- This piece joins two rods of a laboratory stand and lets the user set height, reach and angle by hand.
- Rods: an upright post and a level arm, both 12 mm stainless steel. The arm passes close beside the post at right angles. Each must slide and turn on its own, then stay put.
- Each rod has its own star knob with an M6 stud, 12 mm long, turned by hand with 0.8 N·m.
- The arm carries a mixer up to 230 mm in front of the post. With someone leaning on it, the load is about 30 N downward, or 6.9 N·m on the post.
- A push on the mixer's tip twists the joint by 0.7 N·m about the post. Push and lean together make 0.65 N·m about the arm.
- The mixer may dip by no more than 1 mm through play in either rod's seat.
- It sits high on a stand that is carried about, and is wiped with water and ethanol.
- Quantity: 3,000 a year.

Two rods at right angles need two crossed bores, and a length of 25 mm square bar holds both. I saw it 50 mm long from 6061-T6, bore and tap it, and anodise it. It weighs about 70 g, where steel would put 200 g high on the post.

The bores are 12.1 mm, so the rods slide with 0.1 mm of play. Over the bore's 25 mm length that lets a rod tilt by 0.1 / 25, which is 0.9 mm at 230 mm. The axes lie 24 mm apart, with 11.9 mm of metal between the bores.

Each knob enters from an end and presses its rod against the far side of the bore. Its force is about 800 / (0.2 x 6) = 670 N. At a friction of 0.15 on both sides, that holds 2 x 0.15 x 670 x 6 = 1.2 N·m, against the 0.7 asked. The end walls give the studs nearly 7 mm of thread. The knob's hub then stays 5 mm off the block, so the stud always reaches the rod first.

The model, in CadQuery:

```python
"""Cross block."""

import cadquery as cq

ROD_BORE = 12.1
BLOCK_L, BLOCK_W, ARM_X = 50, 25, -24
KNOB_M = 6

block = cq.Workplane("XY", origin=(ARM_X / 2, 0, 0)).box(BLOCK_L, BLOCK_W, BLOCK_W)

rod_bore = cq.Workplane("XY").circle(ROD_BORE / 2).extrude(BLOCK_W, both=True)
arm_bore = (
    cq.Workplane("XZ", origin=(ARM_X, 0, 0))
    .circle(ROD_BORE / 2)
    .extrude(BLOCK_W, both=True)
)
rod_knob = cq.Workplane("YZ").circle(KNOB_M / 2).extrude(BLOCK_W)
arm_knob = (
    cq.Workplane("YZ", origin=(ARM_X, 0, 0)).circle(KNOB_M / 2).extrude(-BLOCK_W)
)

result = block.cut(rod_bore).cut(arm_bore).cut(rod_knob).cut(arm_knob)
```
